Bottles in a stirred water bath must not touch the turning shaft or catch the level float. Design the guard that hangs under the thermostat head. Origin: the middle of the head's underside; x right, y rear, depths downward, in mm.

- Head: M3 threads at (-39.5, -34) and (-39.5, 5).
- Shaft: 6 thick, at (0, -12). A V-ring 10.2 across is pushed up it once the guard is on.
- Float: 28 across, at (28, -37); its stem ends at depth 98.
- Heater: the coil's top is at depth 102.
- Right wall: a separate 1 mm stainless stay, inner face at x 11, from y -26 to 12. It ends at depth 88 and must join your part without a crevice.

Water must pass freely. A full bottle of 1.5 kg may lean on the guard with 15 N. The water reaches 100 °C. Our brake can't fold a channel much deeper than it is wide. Quantity: 2,000 a year.

The space to enclose is 43 mm wide and 100 mm deep, too deep a channel for the brake. So this part is only the left wall and the floor, with a 12 mm lug turned up on the right. The stay is butt-welded to the lug's edge, which leaves no crevice and ties both walls together against a leaning bottle. Its stiffness is to be tested.

I laser-cut and fold it from 1 mm stainless 304, and passivate it after welding.

- **Floor:** its underside is at 101 mm, 1 mm above the coil. In front it runs on to the right as a shelf, 2 mm below the float's stem. A relief slit parts the shelf from the lug, so that the lug can be folded. The shelf reaches x 42 and y -51, as far as the float, and its outer corner is rounded to 14 mm like the float. If it ended at x 32 and at the wall's front edge, y -45, the float would jut out past it by 10 mm on the right and 6 mm in front, where a bottle that is being lifted could push it up from below. Behind the shelf the float still juts out by 4.5 mm, but there the heater's coil and leg keep bottles away.
- **Shaft hole:** 15 mm, so the V-ring passes.
- **Left wall:** 57 mm wide, with six 22 mm holes for the water. They open 2,280 of 5,700 mm², or 40%, and leave 5 mm webs between them.
- **Top:** a 12.5 mm flange with two 3.4 mm holes meets the head.

CAD program (CadQuery, mm):

```python
"""Guard."""

import cadquery as cq

SHEET = 1.0
CLEAR = {3: 3.4, 4: 4.5}
SHAFT_Y = -12
GUARD_LEFT, GUARD_RIGHT, GUARD_SHELF, GUARD_DEPTH, GUARD_FLANGE = -32, 11, 42, 100, 12.5
GUARD_FRONT, GUARD_STEP, GUARD_REAR = -45, -26, 12
SHELF_FRONT, SHELF_R = -51, 14  # the shelf reaches the float's outline, so that no bottle catches the float from below
GUARD_HOLE, GUARD_PITCH, GUARD_ROWS, GUARD_SHAFT_HOLE = 22, 27, 3, 15
GUARD_LUG = 12  # the right wall is butt-welded to this lug, as the brake can't fold so deep a U
GUARD_SCREWS = [(-39.5, -34), (-39.5, 5), (18.5, -19), (18.5, 5)]


def strip(points, t):
    """Section of a folded sheet: one face runs through the points and the metal lies to its left.
    Inside radii are one thickness."""
    face = [cq.Vector(*p) for p in points]
    left = [cq.Vector(a.y - b.y, b.x - a.x).normalized() for a, b in zip(face, face[1:])]
    back = [p + (a + b) * (t / (1 + a.dot(b))) for p, a, b in zip(face, [left[0], *left], [*left, left[-1]])]
    section = cq.Sketch().polygon([p.toTuple() for p in [*face, *back[::-1], face[0]]])
    for k in range(1, len(face) - 1):
        inside, outside = (back[k], face[k]) if left[k - 1].cross(left[k]).z > 0 else (face[k], back[k])
        section = section.vertices(cq.selectors.NearestToPointSelector(inside.toTuple())).fillet(t).reset()
        section = section.vertices(cq.selectors.NearestToPointSelector(outside.toTuple())).fillet(2 * t).reset()
    return section


t, low, middle = SHEET, -GUARD_DEPTH, (GUARD_FRONT + GUARD_REAR) / 2
left_wall = [(GUARD_LEFT, low), (GUARD_LEFT, 0), (GUARD_LEFT - GUARD_FLANGE, 0)]

# behind: the lug
rear = (
    cq.Workplane("XZ", origin=(0, GUARD_STEP, 0))
    .placeSketch(strip([(GUARD_RIGHT, low + GUARD_LUG), (GUARD_RIGHT, low), *left_wall], t))
    .extrude(GUARD_STEP - GUARD_REAR)
)
# in front: the floor runs on as a shelf under the float
front = (
    cq.Workplane("XZ", origin=(0, GUARD_STEP, 0))
    .placeSketch(strip([(GUARD_RIGHT, low), *left_wall], t))
    .extrude(GUARD_STEP - GUARD_FRONT)
)
shelf = (
    cq.Workplane("XY", origin=(0, 0, low))
    .polyline([(GUARD_RIGHT, GUARD_STEP), (GUARD_RIGHT, GUARD_FRONT), (GUARD_RIGHT + GUARD_FRONT - SHELF_FRONT, SHELF_FRONT),
               (GUARD_SHELF, SHELF_FRONT), (GUARD_SHELF, GUARD_STEP)])
    .close()
    .extrude(-t)
    .edges(cq.selectors.NearestToPointSelector((GUARD_SHELF, SHELF_FRONT, low - t / 2)))
    .fillet(SHELF_R)
)
guard = rear.union(front).union(shelf)

guard = (
    guard.copyWorkplane(cq.Workplane("XY", origin=(0, 0, low)))
    .moveTo(0, SHAFT_Y)
    .circle(GUARD_SHAFT_HOLE / 2)
    .cutBlind(-t)
)
guard = (  # bend relief
    guard.copyWorkplane(cq.Workplane("XY", origin=(0, 0, low)))
    .moveTo(GUARD_RIGHT - 2 * t, GUARD_STEP - 1.5 * t)
    .rect(GUARD_SHELF, 1.5 * t, centered=False)
    .cutBlind(-t)
)
guard = (  # the flow holes in the left wall
    guard.copyWorkplane(cq.Workplane("YZ", origin=(GUARD_LEFT, middle, -(GUARD_ROWS + 1) / 2 * GUARD_PITCH)))
    .rarray(GUARD_PITCH, GUARD_PITCH, 2, GUARD_ROWS)
    .circle(GUARD_HOLE / 2)
    .cutBlind(-t)
)
guard = (
    guard.copyWorkplane(cq.Workplane("XY"))
    .pushPoints(GUARD_SCREWS[:2])
    .circle(CLEAR[3] / 2)
    .cutBlind(-t)
)

result = guard
```
